Continuous forms come up from a box behind the printer and turn into the feeder over a smooth rod. The rod spans two steel plates whose inner faces are 282 mm apart, and it also helps to keep them at that distance. Each plate is 2 mm thick and has a 3.4 mm hole on the rod's axis.

A small collar with a 5.03 mm bore gets glued on, 96 mm to the right of the middle.

Normally the paper weighs about 1 N. If the stack catches on its box, the feeder can pull with 35 N. Turned through a right angle, that puts about 50 N on the rod, spread over a form 241 mm wide. The rod must not stay bent or mark the paper. Expect paper dust and damp hands; 3,000 a year.

The collar's bore suits 5 mm bright bar, which is smooth and true enough to use as it comes. The bar is cut to 282 mm, faced, and nickel-plated against damp hands.

The snagged stack decides whether 5 mm is enough. With 50 N spread over the form, the middle sees about 2,000 N mm, or 165 MPa. The rod bows by about 2.6 mm and springs back. A 4 mm rod would see about 320 MPa, and would leave only half a millimetre of wall round an M3 thread.

Each end is tapped M3, 7 mm deep, in a hole drilled 9 deep. A screw through each plate draws it against the rod's end face, so the length alone sets the distance between the plates. The ends have 0.3 mm chamfers.

The part in FreeCAD (millimetres):

```python
"""Paper rod."""

import FreeCAD as App
import Part
from FreeCAD import Vector

M3 = 3
FEEDER_X = 141
ROD_D = 5

TAP_DEPTH = 7
TAP_DRILL = 2.5
TAP_HOLE = 9
d = ROD_D
half = FEEDER_X

end = [(0, half - TAP_HOLE - 0.7), (TAP_DRILL / 2, half - TAP_HOLE), (TAP_DRILL / 2, half - TAP_DEPTH), (M3 / 2, half - TAP_DEPTH), (M3 / 2, half), (d / 2 - 0.3, half), (d / 2, half - 0.3)]
corners = end + [(r, -z) for r, z in end[::-1]]
profile = Part.makePolygon([Vector(r, 0, z) for r, z in corners + corners[:1]])
bar = Part.Face(profile).revolve(Vector(0, 0, 0), Vector(0, 0, 1), 360)

result = bar
Part.show(result)
```
